A lid closes a warm-air chamber by its weight alone, without a latch. The chamber's upright rim needs a seal along each of its two longer sides.

- Rim: 1 mm stainless sheet, 204 mm long inside, standing 4 mm above the housing's flat top. Below that level only its inner face can be reached.
- The housing's opening leaves a 1 mm gap outside the rim, which has to be covered.
- Screw heads in the housing's top begin 10 mm outward from the rim's inner face.
- The shut lid's flat panel stops 7 mm above the housing's top.
- The lid presses with at most 20 N on the whole 768 mm of rim.
- At each end the seal meets another of the same section at a right angle, and the corner must be tight.
- It must push on by hand and stay on when the lid is lifted.
- Air up to 100 °C, 70% ethanol, many openings a day.
- 1,200 a year.

The lid offers only 20 / 768 = 0.026 N per millimetre, so a solid strip would hold it up. I use a hollow arch with a 0.6 mm wall. It stands 8.2 mm above the housing, and the lid presses it down by 1.2 mm. Whether the lid's weight closes it all round is to be tested.

EPDM suits warm air and ethanol, and a constant section can be extruded.

The foot is solid and has a slot 0.6 mm wide, which grips the 1 mm rim without glue. Its inner leg reaches 3 mm below the housing's top, for more hold. The outer leg can't, because the housing is in the way, so the section turns outward there and lies flat on the top. It ends 9 mm from the rim's inner face, covers the gap and stays clear of the screws.

Both ends are cut at 45° and bonded to the neighbouring strips, so the arch runs on round the corner. Without a vent this would shut in the air: warmed from 20 to 100 °C, it could gain 0.1 x 80 / 293 = 0.027 N/mm², which on the arch's 3.3 mm flat top makes 0.09 N per millimetre, over three times what the lid offers. So the strip has two 2 mm holes through the arch's outer wall, 2.5 mm above the housing's top, where they open to the room and not to the chamber. The glue goes on the cut faces only and leaves the hollow open, so the neighbouring strips vent through these holes too.

CAD program (build123d, mm):

```python
"""Side seal."""

from build123d import *

CUT = Mode.SUBTRACT
LINER_X = 103
LINER_T = 1
LINER_RIM = 4
SEAL_IN, SEAL_OUT, SEAL_H, SEAL_LIP, SEAL_GRIP, SEAL_WALL, SEAL_BACK = 2.5, 9, 8.2, 3, 0.2, 0.6, 1
VENT_D, VENT_X, VENT_Z = 2, 50, 2.5


def seal_section():
    """A thin arch, meant to yield to the lid's weight, on a slot that grips the liner's rim; x runs outward from the liner's inner face."""
    with BuildSketch() as hollow:
        with Locations((SEAL_WALL - SEAL_IN, SEAL_WALL)):
            Rectangle(SEAL_IN + SEAL_OUT - 2 * SEAL_WALL, SEAL_H - 2 * SEAL_WALL, align=Align.MIN)
        fillet(hollow.vertices().group_by(Axis.Y)[-1], SEAL_H / 2 - SEAL_WALL)
        Rectangle(2 * SEAL_IN, 2 * (LINER_RIM + SEAL_BACK), mode=CUT)
    with BuildSketch() as section:
        Polygon((-SEAL_IN, -SEAL_LIP), (SEAL_GRIP, -SEAL_LIP), (SEAL_GRIP, LINER_RIM), (LINER_T - SEAL_GRIP, LINER_RIM),
                (LINER_T - SEAL_GRIP, 0), (SEAL_OUT, 0), (SEAL_OUT, SEAL_H), (-SEAL_IN, SEAL_H), align=None)
        fillet(section.vertices().group_by(Axis.Y)[-1], SEAL_H / 2)
        add(hollow.sketch, mode=CUT)
    return section.sketch


half = LINER_X - LINER_T

with BuildPart() as strip:
    with BuildSketch(Plane.YZ):
        add(seal_section())
    extrude(amount=half + SEAL_OUT, both=True)
    for side in (-1, 1):
        split(bisect_by=Plane((side * half, 0, 0), z_dir=(-side, 1, 0)))  # mitres
        with Locations(Pos(side * VENT_X, SEAL_OUT, VENT_Z) * Rot(90, 0, 0)):  # vents, through the outer wall only
            Cylinder(VENT_D / 2, 4 * SEAL_WALL, mode=CUT)

result = strip.part
```
